At the inner end of a chip conveyor's trough, a lever on each side presses a roller down on the machine bed and so lifts the trough. A rod from outside the tunnel swings it.

Positions are from the pivot's axis:

- Pivot: a 23.8 mm spigot, with 10.5 mm between its collar and the washer. The collar holds the lever 6 mm off the trough's wall.
- Roller pin: 90 mm toward the tail, 47 mm up. It has a 15.8 mm spigot and carries a 52 mm roller outside the lever.
- Rod end: 10 mm toward the head, 62 mm down, held by an M12 bolt from outside.
- Obstacle: a bolt head, 20.8 mm over its corners, 44 mm toward the tail and 22.5 mm up. It stands 9.5 mm out from the wall.
- Swing: 10 degrees each way. The trough must rise at least 8 mm.
- Load: about 0.9 kN on the roller, estimated, while the empty trough is being seated.
- Only the roller may touch the pad under it.
- 120 a year, for left and right.

A bolt head stands right between pivot and roller, so the lever arches over it. The hollow has a radius of 21 mm about the bolt. At 10 degrees of swing the bolt's place shifts by 8.6 mm, which leaves 2 mm to the head's corners.

It is laser-cut from 10 mm S355 plate. The blank is flat, so one shape serves both sides; only the side from which the pin goes in differs. The pivot is reamed to 24 mm and the eye tapped M12 after the pin is welded in, so the weld's heat can't spoil them.

The roller's end has a radius of 24 mm. That is 2 mm less than the roller's, and keeps the plate off the pad. Ten degrees lift the trough by about 16 mm, twice what is asked.

The arch is 38 mm wide at its narrowest. There the roller's load bends it with 900 N x 84 mm / 2,400 mm³ = 32 MPa.

CAD program (FreeCAD, mm):

```python
"""Tail lever. It arches over the bolt head on the trough's wall."""

import FreeCAD as App
import Part
from FreeCAD import Vector
from math import acos, atan2, cos, degrees, dist, radians, sin

FOOT_Z, SLIDE_IN_H = 80, 400
RIM_Z = FOOT_Z + SLIDE_IN_H
AXIS_DEPTH = 137.5
TAIL_BOLT = (146, -AXIS_DEPTH)
BOSS_D = 24
LEVER_T = 10
TAIL_PIVOT, TAIL_ROLLER, TAIL_EYE, TAIL_KNEE = (190, RIM_Z - 160), (-90, 47), (10, -62), (-22, 68)
BOLT = 12


def polar(r, angle, at=(0, 0)):
    return Vector(0, at[0] + r * cos(radians(angle)), at[1] + r * sin(radians(angle)))


def bearing_of(a, b):
    return degrees(atan2(b[1] - a[1], b[0] - a[0]))


def lobes(*circles):
    """The outline drawn anticlockwise round circles (y, z, r); a negative radius is a hollow."""
    ahead = circles[1:] + circles[:1]
    normals = [bearing_of(a, b) - degrees(acos((a[2] - b[2]) / dist(a[:2], b[:2]))) for a, b in zip(circles, ahead)]
    edges = []
    for a, b, start, end in zip(circles, ahead, normals[-1:] + normals, normals):
        sweep_angle = (end - start) % 360 - 360 * (a[2] < 0)
        edges.append(Part.Arc(*[polar(a[2], start + sweep_angle * k / 2, a) for k in range(3)]).toShape())
        edges.append(Part.LineSegment(polar(a[2], end, a), polar(b[2], end, b)).toShape())
    return Part.Face(Part.Wire(edges))


def hole(point, d):
    """Round hole through the lever's thickness."""
    return Part.makeCylinder(d / 2, LEVER_T, Vector(-LEVER_T / 2, *point), Vector(1, 0, 0))


def lever(shape, roller, eye):
    plate = shape.translated(Vector(-LEVER_T / 2, 0, 0)).extrude(Vector(LEVER_T, 0, 0))
    plate = plate.cut(hole((0, 0), BOSS_D))
    plate = plate.cut(hole(roller, 16))
    return plate.cut(hole(eye, BOLT))


bolt = TAIL_BOLT[0] - TAIL_PIVOT[0], RIM_Z + TAIL_BOLT[1] - TAIL_PIVOT[1]

result = lever(lobes((*TAIL_EYE, 16), (0, 0, 24), (*TAIL_KNEE, 24), (*TAIL_ROLLER, 24), (*bolt, -21), (0, 0, 24)), TAIL_ROLLER, TAIL_EYE)
Part.show(result)
```
